Our drying cabinet condenses water from its chamber, and it needs a drip tray that the user slides out through the left wall and empties by hand, without tools. It must hold at least 50 ml.

Heights are from the steel pan it slides on, distances from the outside of the left wall. The wall's opening is 62 mm wide and 14 mm high. Guides inside are 61 mm apart, and a stop stands 125 mm in. Water drips from a felt tip 100 mm in, on the opening's centreline and 16 mm up. The felt must never touch the water or the tray, or it would draw water back.

The door hinges already stand almost 14 mm out from this wall, so the tray may too. The user should see the level from outside. If the tray is forgotten, it must spill outside the cabinet, because there are electrics in the base. It meets water and neutral detergent. Volume is 2,000 a year.

Where the tray overflows matters as much as what it holds. It is 137 mm long, so with its inner end at the stop it stands 12 mm out of the wall. Over the outermost 9 mm the rim is cut 3 mm lower. An overfull tray spills there, outside the wall, and the water level shows at the same place. The projecting end also gives fingers a hold.

Below that edge the water is 8 mm deep: about 132.7 x 55.7 x 8 mm = 59 ml, against the 50 asked.

The tray is 60 mm wide, with 0.5 mm a side between the guides. Its 13 mm height passes the 14 mm opening and leaves 3 mm under the felt, so it slides out without touching it.

It is moulded in PP, which water and detergent do not harm. Walls and floor are 2 mm, with 1° of draft. The lowered rim is open upward, so a plain two-part mould makes it without slides. Rounded inside corners wipe clean.

CAD program (build123d, mm):

```python
"""Tray. Z = 0 is its underside, on the pan. X = 0 is its middle, 56.5 mm in from the outside of the left wall; -X points out."""

from build123d import *

DRAFT = 0.5
TRAY = (137, 60)
TRAY_H = 13
TRAY_T = 2
WEIR = (9, 3)


def grown(size, by):
    return size[0] + 2 * by, size[1] + 2 * by


class Drafted(BasePartObject):
    """A block that has its size at z0 and narrows toward z1, where ease rounds its edges."""

    def __init__(self, size, z0, z1, radius=0, angle=DRAFT, mode=Mode.ADD, ease=0):
        with BuildPart() as block:
            with BuildSketch(Plane.XY.offset(z0)):
                RectangleRounded(*size, radius) if radius else Rectangle(*size)
            extrude(amount=z1 - z0)
            draft(block.faces().sort_by(Axis.Z)[1:-1], Plane((0, 0, z0), z_dir=(0, 0, z1 - z0)), angle)
            if ease:
                fillet(block.faces().sort_by(Axis.Z)[-1 if z1 > z0 else 0].edges(), ease)
        super().__init__(block.part, mode=mode)


with BuildPart() as tray:
    Drafted(TRAY, TRAY_H, 0, 6, 1, ease=1)
    Drafted(grown(TRAY, -TRAY_T), TRAY_H, TRAY_T, 6 - TRAY_T, 1, Mode.SUBTRACT, ease=1)
    with Locations((-TRAY[0] / 2, 0)):
        Drafted((2 * WEIR[0], 2 * TRAY[1]), TRAY_H, TRAY_H - WEIR[1], angle=10, mode=Mode.SUBTRACT)

result = tray.part
```
